In an exoskeleton's knee drive, this link joins a crank pin, 36 mm from the knee pivot, to a crosshead pin that slides on a straight line 58 mm from the same pivot. The pins are 138 mm apart and 8 mm thick, each running in a pressed-in bush 10 mm outside and 8 mm long, between fork cheeks 8.4 mm apart. It carries up to 4.1 kN in push and 7 kN in pull and must pass the crank's hub, 30 mm across at the floor of its fork, when the knee is bent to 130° and the line between the pins runs only 14 mm from the pivot; 200 are needed a year.

A straight bar would hit the hub: with half its 11 mm width taken off the 14 mm, its edge would lie 8.4 mm from the pivot, inside the hub's 15. So I bow the link by 8 mm at 33 mm from the crank pin, the point that comes nearest, and it clears the hub by about 0.95 mm.

The bow costs strength. The 7 kN act about 7.6 mm off the bar's middle there, which gives roughly 330 MPa in bending and 80 in tension. That calls for heat-treated 42CrMo4, milled from bar.

The link is 8 mm thick, which leaves 0.2 mm to each cheek and matches the bushes. Both 10 mm eyes are reamed in one set-up, so that they stay parallel. They have 2.5 mm of steel round them and run into the bar with 7 mm fillets.

The part in CadQuery (millimetres):

```python
"""Knee link. The origin is the middle of the crank pin's eye, not the knee pivot; y runs to the crosshead pin's eye, and x away from the hub."""

import cadquery as cq

LEAD_IN = 0.4
LINK_T = 8
LINK_HALF = 5.5
LINK_EYE_R = 7.5
link = 138
bow = 8

eyes = [(0, 0), (0, link)]

side = (
    cq.Workplane("XY")
    .polyline([(LINK_HALF, 0), (LINK_HALF + bow, 33), (LINK_HALF, link), (-LINK_HALF, link), (bow - LINK_HALF, 33), (-LINK_HALF, 0)])
    .close()
    .extrude(LINK_T / 2, both=True)
)
side = side.edges(cq.selectors.NearestToPointSelector((LINK_HALF + bow, 33, 0))).fillet(40)
side = side.edges(cq.selectors.NearestToPointSelector((bow - LINK_HALF, 33, 0))).fillet(30)

part = (
    side.union(cq.Workplane("XY").pushPoints(eyes).circle(LINK_EYE_R).extrude(LINK_T / 2, both=True))
    .edges("|Z")
    .filter(lambda e: 2 < e.Center().y < LINK_EYE_R or 2 < link - e.Center().y < LINK_EYE_R)
    .fillet(7)
)

result = (
    part.faces(">Z")
    .workplane(origin=(0, 0, 0))
    .pushPoints(eyes)
    .cskHole(10, 10 + 2 * LEAD_IN, 90)
)
```
